The outer tube of a camera mast stands on a firefighting robot and guides a lift of 500 mm. From the shoulder that it stands on, it fits over a 69.7 mm spigot 52 mm high with three M6 threads at 22 mm, 120 degrees apart; inside, a bronze slider of 69.5 mm travels between 76 and 616 mm, and a 69.7 mm bush fills the bore from there to 706 mm, where its 79.5 mm rim rests on the tube's end. Two brackets, bored to suit, clamp round the outside. The upper one caps the bush and carries two opposite M5 set screws at 692 mm, on a line square to one of the M6 threads; they take 800 N when the lift meets its upper stop. Allow for 100 N sideways from the raised head, 1.32 m above the shoulder, beside heat and spray, and for 100 masts a year.

Spigot, slider and bush all ask for a 70 mm bore, and a drawn tube of 80 x 5 mm has it. So the column is stock 6061-T6, sawn to 706 mm, drilled and anodised. The anodised bore is also what the slider runs on.

Strength isn't the question: 100 N at 1.32 m gives 132,000 / 20,800 = 6 MPa. The camera needs stiffness, and the same load moves the column's top by only about 0.5 mm.

Three 6.6 mm holes at the foot pass the M6 screws. Near the top, two 5.2 mm holes let the set screws through the wall to the bush, so the 800 N of the end stop bears on the tube itself: 400 / (5 x 5) = 16 MPa at each. The lower bracket needs no hole.

The part in FreeCAD (millimetres):

```python
"""Mast column. Heights are above the ground: the shoulder that it stands on is at z = 444."""

import FreeCAD as App
import Part
from FreeCAD import Vector
from math import cos, radians, sin

CLEAR = {3: 3.4, 4: 4.5, 5: 5.5, 6: 6.6, 8: 9, 10: 11}


def polar(r, angle):
    return r * cos(radians(angle)), r * sin(radians(angle))


def round_about(r, z, angles, d, depth):
    """Holes that point at the z axis from radius r."""
    return [(Vector(*polar(r, a), z), Vector(*polar(-1, a), 0), d, depth) for a in angles]


DECK_TOP = 420
LID_T = 12
LID_TOP = DECK_TOP + LID_T
COLUMN_D = 80
COLUMN_WALL = 5
COLUMN_BASE = LID_TOP + 12
COLUMN_TOP = 1150
FOOT_SCREW_Z = 466
FOOT_ANGLES = (90, 210, 330)
YOKE_LOCK_Z = (548, 1136)
COLUMN_HOLES = round_about(COLUMN_D / 2, FOOT_SCREW_Z, FOOT_ANGLES, CLEAR[6], 6) + round_about(COLUMN_D / 2, YOKE_LOCK_Z[1], (0, 180), 5.2, 6)


def drill(piece, holes):
    """Cuts listed holes into the piece."""
    cutters = [Part.makeCylinder(d / 2, depth + 0.5, at - along * 0.5, along) for at, along, d, depth in holes]
    return piece.cut(cutters)


d = COLUMN_D
wall = COLUMN_WALL
low = COLUMN_BASE
high = COLUMN_TOP
holes = COLUMN_HOLES

tube = Part.makeCylinder(d / 2, high - low, Vector(0, 0, low))
tube = tube.cut(Part.makeCylinder(d / 2 - wall, high - low, Vector(0, 0, low)))
tube = drill(tube, holes)

result = tube
Part.show(result)
```
